Needed: the piston of a double-acting air cylinder with a 12 mm bore. Distances run back from the face that rests on the rod's shoulder.

- The rod's shoulder is 5.95 mm across. Its spigot is 4.02 mm, reaches back to 5.0 mm and is riveted over there, to a 5.6 mm head with a 90 degree underside.
- One seal, 12 x 8 x 1.6 mm, works both ways, centred at 2.6 mm.
- A rubber stop ring lies on each side, its back at 0.6 and 4.6 mm. Each is 10.4 mm across and 1 mm thick. Its hole is 6.6 mm at the back and widens to 7.8 mm at the striking face.
- The rings must stay on without glue, and metal must not strike before they have squeezed 0.3 mm.
- 113 N of air; end blows of about 600 N through either ring.
- 4,000 a year, running greased.

The rings' tapered holes suggest a dovetail. Each face of the piston carries a hub 0.6 mm high, 7.6 mm across at its lip and 6.9 mm at its neck. The ring stretches over the lip and grips the neck. It stands 0.4 mm proud of the hub, more than the 0.3 mm of squeeze asked.

I turn the piston from 6061-T6, which keeps the moving mass low, and cut rim, seal groove and spigot hole in one chucking so that they share an axis. The rim is 11.9 mm across, 0.05 mm clear of the bore all round, and 4 mm long.

The seal's groove is 2 mm wide with an 8 mm floor, which leaves a land of 1 mm on each side. These lands back the stop rings and are the weak place. I estimate 120 MPa at the hub's root under a full blow, still to be tested, and put a 0.2 mm radius there. The 4 mm hole is reamed for the press fit and countersunk for the rivet head.

The part in OpenSCAD (millimetres):

```openscad
// Piston. Origin: the face that bears on the rod's shoulder.

$fn = 96;
eps = 0.01;

LEAD_IN = 0.3;  // chamfer of mouths and ends
BORE = 12;  // honed; H9 and Ra 0.4 once it is hard anodised
STROKE = 30;
BODY_L = 17 + STROKE;
BORE_L = BODY_L - 2.5;  // the rear wall is part of the body
COLLAR_REAR = 8.5;
BUMPER_T = 1;
PISTON_D = BORE - 0.1;
// a dovetail on each face keeps its bumper, and stays clear of the stop
HUB_D = 7.6;
HUB_NECK_D = 6.9;
HUB_H = 0.6;
HUB_ROOT_R = 0.2;
PISTON_RIM_L = BORE_L - COLLAR_REAR - STROKE - 2 * BUMPER_T;
PISTON_L = PISTON_RIM_L + 2 * HUB_H;
PISTON_GROOVE_AT = PISTON_L / 2;
PISTON_GROOVE_D = 8;
PISTON_GROOVE_W = 2;
SPIGOT_D = 4;
RIVET_D = 5.6;
RIVET_SUNK = 0.2;

// Rim with a dovetailed hub on each face, the hub roots rounded.
module blank_profile() {
    offset(r = -HUB_ROOT_R) offset(delta = HUB_ROOT_R)
        polygon([
            [0, 0],
            [HUB_D / 2, 0],
            [HUB_NECK_D / 2, HUB_H],
            [PISTON_D / 2 - LEAD_IN, HUB_H],
            [PISTON_D / 2, HUB_H + LEAD_IN],
            [PISTON_D / 2, PISTON_L - HUB_H - LEAD_IN],
            [PISTON_D / 2 - LEAD_IN, PISTON_L - HUB_H],
            [HUB_NECK_D / 2, PISTON_L - HUB_H],
            [HUB_D / 2, PISTON_L],
            [0, PISTON_L]
        ]);
}

module groove_profile() {
    translate([PISTON_GROOVE_D / 2, PISTON_GROOVE_AT - PISTON_GROOVE_W / 2])
        square([BORE / 2, PISTON_GROOVE_W]);
}

// Spigot hole, chamfered below and countersunk at 90 degrees above for the rivet.
module hole_profile() {
    r = SPIGOT_D / 2;
    sink_r = RIVET_D / 2 + RIVET_SUNK;
    polygon([
        [-1, -eps],
        [r + LEAD_IN + eps, -eps],
        [r, LEAD_IN],
        [r, PISTON_L - (sink_r - r)],
        [sink_r + eps, PISTON_L + eps],
        [-1, PISTON_L + eps]
    ]);
}

module piston() {
    rotate_extrude()
        difference() {
            blank_profile();
            groove_profile();
            hole_profile();
        }
}

piston();
```
